A folding drone arm is kept from falling by squeezing its pivot bushes, and this part passes the squeeze on without turning. Measured along the 4.96 mm pivot pin from the face of an 11 mm bush flange, a fixed lug begins at 1.6 mm and ends at 4.7 mm, with a 7 mm bore. Beyond it, disc springs, 10 mm outside and 5.2 mm inside, press towards the flange with 975 N and must not rest on the lug. Between flange and lug, a flat face of the hub block runs parallel to the pin, 6 mm from its axis. The flange drags with 1.2 N m as the arm swings. It is wet outdoors; 1,200 are needed yearly.

All 975 N must reach the bush, so the sleeve has to float in the lug. It is 5.3 mm long and stands 0.6 mm out of the lug, where the springs meet it. Its 1.3 mm flange leaves 0.3 mm free in front of the lug. The body is 6.97 mm in the 7 mm bore.

To stop it turning I mill one flat on the 14 mm flange, 5.95 mm from the axis. It lies against the block with 0.05 mm play, so no separate key is needed. The bush flange has a radius of only 5.5 mm, so the flat does not cut into the rubbing face.

I turn it from stainless 303, which cuts freely and does not depend on a coating that the bush would rub away.

The part in CadQuery (millimetres):

```python
"""Drag sleeve."""

import cadquery as cq

BREAK = 0.3  # lead-in of small bores and pins
BLOCK_FACE = -6
PIVOT_D = 5
DRAG_D, DRAG_L, DRAG_FLANGE, DRAG_T = 7, 5.3, 14, 1.3
DRAG_PLAY = 0.03
DRAG_KEY_PLAY = 0.05
DRAG_FLAT = BLOCK_FACE + DRAG_KEY_PLAY


def drag_profile():
    """(radius, z) from the end that the springs press to the flange's face, which is at z = 0."""
    r = (DRAG_D - DRAG_PLAY) / 2
    return [(r - BREAK, DRAG_L), (r, DRAG_L - BREAK), (r, DRAG_T), (DRAG_FLANGE / 2, DRAG_T), (DRAG_FLANGE / 2, BREAK), (DRAG_FLANGE / 2 - BREAK, 0)]


sleeve = (
    cq.Workplane("XZ")
    .polyline([(PIVOT_D / 2, 0), (PIVOT_D / 2, DRAG_L - BREAK), (PIVOT_D / 2 + BREAK, DRAG_L), *drag_profile()])
    .close()
    .revolve(360, (0, 0, 0), (0, 1, 0))
)
# this flat lies on the hub block and keeps the sleeve from turning
sleeve = sleeve.cut(
    cq.Workplane("YZ", origin=(DRAG_FLAT, 0, 0)).rect(DRAG_FLANGE, DRAG_FLANGE).extrude(-DRAG_FLANGE)
)

result = sleeve
```
